The fork joins an air cylinder's rod to the link of a toggle clamp, and shows a sensor where the rod is. Datum: the pin's axis crossing the rod's axis; sizes in mm.

- Pin Ø10, tight in the fork.
- Link 7.8 thick with an eye of radius 8.5. It swings about 80°, from nearly along the rod to square across it.
- Rollers turn on the pin from 6.6 outward on each side. They take the link's 15.2 kN sideways; the fork carries only the rod's force, up to 1,508 N at proof pressure.
- Rod: M8 x 1.25, 12 long, shoulder 23.5 below the pin.
- Sensing faces lie 15 from the rod's axis, opposite the link, and need a steel target 0.8 away. Its upper edge belongs 19.5 below the pin.
- The housing wall is 16 from the axis on that side.
- 3,000 a year.

The target sticking out to one side would waste much of a bar, so the fork is investment cast in 42CrMo4. Faces, slot and thread are then milled, and it is hardened to 34 HRC.

It is 13 mm thick, which leaves 0.1 mm to each roller. The slot is 8.1 mm wide for the link and reaches 9.5 mm below the pin, 1 mm deeper than the eye's radius. Each cheek is then 2.45 mm thick. That is enough because the rollers take the side load: beside the pin 34 mm² remain, and 1,508 N gives 44 MPa.

The pin bore is ground to 9.98 mm in both cheeks at once, so the pin is gripped in line. The M8 thread runs up into the slot, 14 mm long, so tap and chips pass through. The target is a lug 4 mm high that reaches 14.2 mm from the axis, with a 3.5 mm radius at its root.

CAD program (CadQuery, mm):

```python
"""Fork."""

import cadquery as cq

PIN_TIGHT = 9.98
EYE_R, CLEVIS_GAP = 8.5, 8.1
FORK_W, FORK_DROP, FORK_SLOT = 13, 23.5, 9.5
LUG_X, LUG_H, LUG_R = -14.2, 4, 3.5  # what the sensing heads see across 0.8
ROD_THREAD = 8
LEAD = 0.3

fork = (
    cq.Workplane("XZ")
    .moveTo(EYE_R, 0)
    .threePointArc((0, EYE_R), (-EYE_R, 0))
    .lineTo(-EYE_R, LUG_H - FORK_DROP + LUG_R)
    .tangentArcPoint((-LUG_R, -LUG_R))
    .lineTo(LUG_X, LUG_H - FORK_DROP)
    .lineTo(LUG_X, -FORK_DROP)
    .lineTo(EYE_R, -FORK_DROP)
    .close()
    .extrude(FORK_W / 2, both=True)
)

slot = cq.Workplane("XY", origin=(0, 0, -FORK_SLOT)).box(
    2 * EYE_R + 1, CLEVIS_GAP, FORK_SLOT + EYE_R, centered=(True, True, False)
)
fork = fork.cut(slot)

# the pin hole, with both mouths chamfered
fork = fork.faces("<Y").workplane(origin=(0, 0, 0)).hole(PIN_TIGHT)
fork = (
    fork.faces("<Y or >Y")
    .edges("%CIRCLE")
    .filter(lambda e: abs(e.radius() - PIN_TIGHT / 2) < 1e-3)
    .chamfer(LEAD)
)

# the rod's thread, from the foot up into the slot
fork = fork.faces("<Z").workplane(origin=(0, 0, 0)).hole(ROD_THREAD, FORK_DROP - FORK_SLOT)
fork = fork.faces("<Z").edges("%CIRCLE").chamfer(LEAD)

result = fork
```
